Drive tyre for a 7.5 kg robotic mower that climbs 30% slopes on grass, often wet.
- Rolling radius 64 mm; the body clears a radius of 69 mm.
- Rim, measured from the wheel's middle plane: radius 41.8 mm at the inner end (−20 mm), growing to 42.2 mm at +16 mm. There a lip of 44 mm radius follows, up to +19 mm.
- Six keys, evenly spaced along the rim, reach a radius of 43.1 mm at the inner end and 43.6 mm at the outer; they are 2.3 to 3 mm wide.
- Torque 2 N m, peak 4 N m, in both directions. Load about 25 N.
- It goes on from the inner end.
- Must shed mud and cut grass.
- 8,000 a year, two per mower.

Grip on wet grass comes from edges that dig in, so the tread is two rows of 17 lugs. They stand 11.5 mm above the body at the sides and 5.5 mm in the middle, where the body is crowned. The gaps at the tread are about 16 mm wide and open to the side, so mud can be pushed out. One row is turned by half a pitch against the other, which makes the wheel roll more evenly. The mould parts between the rows.

Natural rubber is elastic and resists tearing, and it is pressed in one piece. The bore is 1 mm smaller in radius than the rim, a stretch of 2.4% that holds the tyre on without glue. Friction alone might creep, so six keyways take the torque: 4 N m at 43 mm radius is 93 N, or 16 N per key. A recess at the outer end fits round the rim's lip and stops the tyre from moving outward.

CAD program (CadQuery, mm):

```python
"""Tyre."""

import cadquery as cq

WHEEL_R = 64
WHEEL_W = 40
LUGS = 17
RIM_R = 42
DISC_R = 44
RIM_KEYS = 6
TYRE_STRETCH = 0.8

half, root = WHEEL_W / 2, WHEEL_R - 12.5
lug = (
    cq.Workplane("XY")
    .moveTo(root - 1.5, 8.6)
    .radiusArc((root + 4, 4.6), -7)
    .lineTo(WHEEL_R - 1, 3.7)
    .lineTo(WHEEL_R - 1, -3.7)
    .lineTo(root + 4, -4.6)
    .radiusArc((root - 1.5, -8.6), -7)
    .close()
    .extrude(half)
)
for z in (5, 14.5):
    lug = lug.union(cq.Workplane("XY").box(2, 4.6, 7).translate((WHEEL_R - 1, 0, z)))
lug = lug.cut(cq.Workplane("XY").box(1, 1.2, half).translate((WHEEL_R, 0, half / 2)))

tyre = (
    cq.Workplane("XZ")
    .moveTo(root, -half)
    .threePointArc((WHEEL_R - 5.5, 0), (root, half))
    .lineTo(DISC_R + 1.2, half)
    .lineTo(DISC_R + 0.2, half - 4)
    .lineTo(RIM_R - TYRE_STRETCH, half - 4)
    .lineTo(RIM_R - TYRE_STRETCH - 0.4, -half)
    .close()
    .revolve(360, (0, 0), (0, 1))
)
for way, turn in ((1, 0), (-1, 180 / LUGS)):
    side_lug = lug.rotate((0, 0, 0), (1, 0, 0), 90 - 90 * way)
    for k in range(LUGS):
        tyre = tyre.union(side_lug.rotate((0, 0, 0), (0, 0, 1), turn + k * 360 / LUGS))

# keyways
keyways = (
    cq.Workplane("XY", origin=(0, 0, -half))
    .polarArray(RIM_R, 0, 360, RIM_KEYS)
    .rect(3.6, 3)
    .extrude(WHEEL_W - 4)
)
tyre = tyre.cut(keyways)

result = tyre
```
